The job here is to close the top of a toy's hand pump: guide its rod, and stop a child from pulling the piston out.

Datum is the barrel's top face. The barrel is 21 mm outside. Two round studs, 3.3 mm across, stand 0.7 mm proud of it on opposite sides, 5 mm below the datum, and are ramped toward the top. The rod is a cross, 15 mm over its arms. The piston below is 17.6 mm across and comes up to the datum. When the rod is down, its knob stops 22 mm above the datum.

Allow for a 50 N pull on the knob at the end of the stroke. When the pump's relief valve opens, water comes up beside the rod and has to get out. Parents must be able to remove the part to grease the piston, and put it back. 50,000 a year.

It is a cap with a skirt, moulded in ABS. The hole in its lid is 15.4 mm, so the rod's arms run with 0.2 mm to spare all round while the 17.6 mm piston can't pass. Relief water leaves through the same hole, between the arms of the cross.

Glue or a thread would close it too, but glue rules out greasing and a thread costs tooling. Instead the 10 mm skirt, about 1.2 mm thick, springs over the studs until they drop into two 3.6 mm holes. The studs overlap the skirt by about 0.5 mm. A 50 N pull puts 25 N on each, so the bearing stress is 25/(3.3 × 0.5) = 15 MPa, which ABS can take.

Parents need a way to take it off, though. The studs are square underneath, so a pull doesn't free the skirt, and squeezing it doesn't either: the barrel is at most 0.25 mm away inside, and the skirt has to lift 0.5 mm at each stud. So the inside of the rim has a recess below each hole, 4 mm wide, 2 mm high and 0.6 mm deep. A screwdriver with a 3 mm blade, 0.5 mm thick, goes up into the 0.85 mm between barrel and recess. Twisted, it opens this to the 1.35 mm needed well before a quarter turn, and pushed up, it lifts the skirt off one stud and then the other. The recess's roof slopes at 45°, because it takes the place of the rim's lead-in when the collar goes back over the studs. Between recess and hole 1.2 mm of full skirt is left, which the 25 N shears at 25/(2 × 1.2 × 1.2) = 9 MPa, and ABS can take that too.

The lid is 1.6 mm thick, well below the knob. The part leaves its mould from the open end, and two slides form the stud holes.

The part in build123d (millimetres):

```python
"""Pump collar."""

from build123d import *

LEAD_IN = 0.4
SLIDE_PLAY = 0.2
BARREL_D = 21
PUMP_COLLAR_D, PUMP_COLLAR_SKIRT, PUMP_COLLAR_LID, PUMP_COLLAR_HOLE = 23.6, 10, 1.6, 3.6
PRY_WIDTH, PRY_HEIGHT, PRY_DEPTH = 4, 2, 0.6  # a 3 mm screwdriver twists here to lift the skirt off a stud
ROD_D = 15
CUT = Mode.SUBTRACT


def facing(origin, z_dir, x_dir=None):
    return Location(Plane(origin, x_dir=x_dir, z_dir=z_dir))


def outline(points, plane=Plane.XY):
    with BuildSketch(plane) as sketch:
        Polygon(*points, align=None)
        if sketch.face().normal_at().Z < 0:
            Polygon(*points[::-1], align=None, mode=Mode.REPLACE)
    return sketch.sketch


def turned(points, mode=Mode.ADD):
    """Revolves (radius, z) points about z."""
    revolve(outline(points, Plane.XZ), Axis.Z, mode=mode)


r, bore, guide = PUMP_COLLAR_D / 2, (BARREL_D + SLIDE_PLAY) / 2, ROD_D / 2 + SLIDE_PLAY
with BuildPart() as part:
    inside = [(guide + LEAD_IN, PUMP_COLLAR_LID), (guide, PUMP_COLLAR_LID - LEAD_IN), (guide, 0), (bore, 0), (bore + 0.15, LEAD_IN - PUMP_COLLAR_SKIRT), (bore + LEAD_IN, -PUMP_COLLAR_SKIRT)]
    turned([*inside, (r + 0.15, -PUMP_COLLAR_SKIRT), (r, PUMP_COLLAR_LID - 0.6), (r - 0.6, PUMP_COLLAR_LID)])
    with Locations(facing((0, 0, -PUMP_COLLAR_SKIRT / 2), (0, 1, 0))):
        Cylinder(PUMP_COLLAR_HOLE / 2, 2 * PUMP_COLLAR_D, mode=CUT)
    floor, low = bore + 0.15 + PRY_DEPTH, PRY_HEIGHT - PRY_DEPTH - PUMP_COLLAR_SKIRT
    with BuildPart(mode=Mode.PRIVATE) as recesses:  # below both holes; the roof slopes at 45 degrees, to lead the skirt over the studs
        turned([(0, -PUMP_COLLAR_SKIRT), (floor, -PUMP_COLLAR_SKIRT), (floor, low), (0, low + floor)])
        Box(PRY_WIDTH, 2 * PUMP_COLLAR_D, 3 * PUMP_COLLAR_SKIRT, mode=Mode.INTERSECT)
    add(recesses.part, mode=CUT)

result = part.part
```
